Each bay of a desk's pigeonhole unit has a small drawer below and two letter slots above, and this shelf parts them. It fits between two upright cherry boards 328.3 mm apart, which have housings 3 mm deep and 10.2 high, open at the front, and it may run back 215 mm to the unit's plywood back. A 10 mm upright divider, which the unit's top also holds, stands on it midway between the walls and is glued. A stack of papers or a hand may press with 50 N in the middle; the front edge shows, and the three bays take 120 shelves a year.

The housings settle the thickness at 10 mm and the length at 334.3, so that the shelf fills them and slides in from the front. It is cherry like the walls, with its grain along the span. The depth is the full 215 mm, so that papers can't slip down behind it.

On top, a housing 10.2 mm wide and 3 deep locates the divider. It crosses the grain at midspan, where bending is greatest, so I check the 7 mm below it: 50 x 328/4 = 4,100 Nmm on 215 x 7²/6 = 1,756 mm³ is 2.3 MPa, which is little for cherry. A deeper housing would gain nothing for a divider that is also held at the top. The underside stays plain, so the drawer below has nothing to catch on. One routed cut from one face finishes the board.

CAD program (FreeCAD, mm):

```python
"""Gallery shelf."""

import FreeCAD as App
import Part
from FreeCAD import Vector

FIT = 0.1  # play on each side of a glued joint
WIDTH = 1070
BOARD = 22
WALL = WIDTH / 2 - BOARD
SLIDE = 0.5
THIN = 10
DADO = 3
GALLERY_W = 2 * (WALL - SLIDE)
GALLERY_D = 215
GALLERY_X = (GALLERY_W - THIN) / 2
BAY_W = 2 * GALLERY_X / 3

shelf_w = BAY_W - THIN + 2 * DADO
groove_w = THIN + 2 * FIT

shelf = Part.makeBox(shelf_w, GALLERY_D, THIN, Vector(-shelf_w / 2, 0, 0))
groove = Part.makeBox(
    groove_w, GALLERY_D, DADO, Vector(-groove_w / 2, 0, THIN - DADO)
)
shelf = shelf.cut(groove)

result = shelf
Part.show(result)
```
